- Carries an O-ring 1.5 x 1 on a gripper jaw. Later four alike, one per jaw at 90 degrees, must shut together inside an O-ring 3 x 1 and open round a 4 mm shaft.
- Datum: the jaw's front face and inner end, which lies 7.5 mm from the gripper's axis when shut and moves out 2.2 mm.
- Jaw: 5.88 wide, 12 long; M3 threads 2.5 and 9.5 from the inner end; a cross slot 2 wide and 2 deep at 6. Its front face stands 3 mm proud of the gripper's.
- A stripping plate lies 5.5 to 10.3 mm in front of the jaw and advances 10 mm. Its opening follows the jaw's path: 2.4 mm wide near the axis, ending 4.2 mm from it.
- Stay within 24 mm of the axis with the jaw open.
- Load: 21 N toward the axis, at the ring.
- Must fit any jaw. 50 a year.

A bar 8 mm wide and 5 mm thick runs in from the jaw to a 90 degree nose, so four fingers shut with 0.1 mm between them. The prong stands 0.8 mm from the gripper's axis, and the same two planes cut flats on it. Its 2 mm shank clears the plate's opening by 0.2 mm at each side.

The ring sits on a 1.85 mm step. With the flats its girth is 5.03 mm against the ring's 4.71, a stretch of 6.7%. A 30 degree cone leads up from the 1.2 mm tip.

The shank's section modulus is about 0.33 mm³, so 21 N at 8.6 mm gives 550 MPa. That calls for 420 stainless, milled and hardened to a spring temper; in a crash it bends and doesn't splinter.

Behind, a 5.93 mm pocket fits over the jaw with 0.05 mm of play, and a key in the cross slot takes the radial load. Two counterbores, 3.3 mm deep, can each sink an M3 head below the front face; one screw is fitted.

The part in OpenSCAD (millimetres):

```openscad
// Finger. Origin: the jaw's front face, at its inner end; x runs outward along the jaw and z forward, so that face is the jaw's top here.

$fn = 96;
eps = 0.01;

CLEAR = 3.4; // M3, ISO 273 medium
COUNTERBORE = 6;
MOUTH = 0.2; // chamfer on the prong's tip
PLAY = 0.06; // at each side of the jaw, in the gripper's 6 mm slot
SEAT_PLAY = 0.04; // close fits of steel pieces
NECK_W = 6;
JAW_SHUT = 7.5;
JAW_NECK_W = NECK_W - 2 * PLAY;
JAW_HOLES = [2.5, 9.5];
KEY_AT = 6;
KEY_W = 2;
// origin: on the jaw's top, over its inner end
FINGER_W = 8;
FINGER_T = 5;
FINGER_END = 13.5;
// nose and prong keep within their own quarter, so that four fingers shut with this gap between them
FINGER_GAP = 0.1;
FINGER_NOSE_R = 0.2;
FINGER_TIP = FINGER_GAP / sqrt(2) - JAW_SHUT;
FINGER_SKIRT = 1.5;
FINGER_POCKET_END = 12.7;
FINGER_POCKET_R = 0.8;
FINGER_KEY_L = 2.8;
FINGER_SCREW_SEAT = 1.7;
FINGER_PLAY = 0.05; // of the milled pocket over the jaw's ground neck, so that any finger goes on any jaw
PRONG_SHUT = 0.8; // from the gripper's axis to the prong's
PRONG_AT = PRONG_SHUT - JAW_SHUT;
RING_SEAT_D = 1.85; // the middle step: with its two flats it holds an O-ring 1.5 x 1 stretched, and four of them an O-ring 3 x 1
RING_LEAD_ANGLE = 30; // cone from the tip, which stretches the ring onto that step
PRONG_STEPS = [[2, 12.6], [RING_SEAT_D, 14.6], [1.2, 16]]; // diameter, end; from the jaw's top
PRONG_ROOT_R = 0.5;
PRONG_STEP_R = 0.2;

// Points of an arc about a centre, between two angles.
function arc(centre, r, from, to) =
    let (steps = ceil(abs(to - from) / 360 * $fn))
    [for (i = [0:steps])
        let (a = from + (to - from) * i / steps)
        centre + r * [cos(a), sin(a)]];

// A bar with a 90 degree nose.
module finger_outline() {
    half = FINGER_W / 2;
    polygon(concat(
        [[FINGER_TIP + half, -half], [FINGER_END, -half], [FINGER_END, half], [FINGER_TIP + half, half]],
        arc([FINGER_TIP + FINGER_NOSE_R * sqrt(2), 0], FINGER_NOSE_R, 135, 225)
    ));
}

module finger_pocket() {
    half = (JAW_NECK_W + FINGER_PLAY) / 2;
    start = FINGER_TIP - FINGER_W / 2;
    r = FINGER_POCKET_R;
    polygon(concat(
        [[start, -half]],
        arc([FINGER_POCKET_END - r, r - half], r, 270, 360),
        arc([FINGER_POCKET_END - r, half - r], r, 0, 90),
        [[start, half]]
    ));
}

module finger_key() {
    width = KEY_W - SEAT_PLAY;
    translate([KEY_AT - width / 2, -FINGER_KEY_L / 2, -FINGER_SKIRT])
        cube([width, FINGER_KEY_L, FINGER_SKIRT + eps]);
}

// Radius and height about the prong's own axis, with a blend at the root and under each step.
module prong_section() {
    shank = PRONG_STEPS[0][0] / 2;
    shank_end = PRONG_STEPS[0][1];
    middle = PRONG_STEPS[1][0] / 2;
    middle_end = PRONG_STEPS[1][1];
    tip = PRONG_STEPS[2][0] / 2;
    tip_end = PRONG_STEPS[2][1];
    lead = (middle - tip) / tan(RING_LEAD_ANGLE);
    sweep = acos(1 - (shank - middle) / PRONG_STEP_R); // the shank's shoulder is narrower than its blend, which runs out at the rim
    polygon(concat(
        [[0, 0], [2 * shank, 0], [2 * shank, FINGER_T]],
        arc([shank + PRONG_ROOT_R, FINGER_T + PRONG_ROOT_R], PRONG_ROOT_R, 270, 180),
        arc([middle + PRONG_STEP_R, shank_end + PRONG_STEP_R], PRONG_STEP_R, 180 + sweep, 180),
        [[middle, middle_end - lead / 2]],
        arc([tip + PRONG_STEP_R, middle_end + lead / 2 + PRONG_STEP_R * tan(RING_LEAD_ANGLE / 2)],
            PRONG_STEP_R, 180 + RING_LEAD_ANGLE, 180),
        [[tip, tip_end - MOUTH], [tip - MOUTH, tip_end], [0, tip_end]]
    ));
}

// Bar and prong, both within the finger's outline.
module finger_body() {
    intersection() {
        translate([0, 0, -FINGER_SKIRT])
            linear_extrude(FINGER_SKIRT + PRONG_STEPS[2][1] + eps)
                finger_outline();
        union() {
            translate([PRONG_AT, 0, 0])
                rotate_extrude()
                    prong_section();
            translate([FINGER_TIP - 1, -FINGER_W / 2 - 1, -FINGER_SKIRT - 1])
                cube([FINGER_END - FINGER_TIP + 2, FINGER_W + 2, FINGER_SKIRT + 1 + FINGER_T]);
        }
    }
}

module screw_hole() {
    translate([0, 0, -FINGER_SKIRT - eps])
        cylinder(d = CLEAR, h = FINGER_SKIRT + FINGER_T + 2 * eps);
    translate([0, 0, FINGER_SCREW_SEAT])
        cylinder(d = COUNTERBORE, h = FINGER_T - FINGER_SCREW_SEAT + eps);
}

module finger() {
    difference() {
        union() {
            difference() {
                finger_body();
                translate([0, 0, -FINGER_SKIRT - eps])
                    linear_extrude(FINGER_SKIRT + eps)
                        finger_pocket();
            }
            finger_key();
        }
        for (x = JAW_HOLES)
            translate([x, 0, 0])
                screw_hole();
    }
}

finger();
```
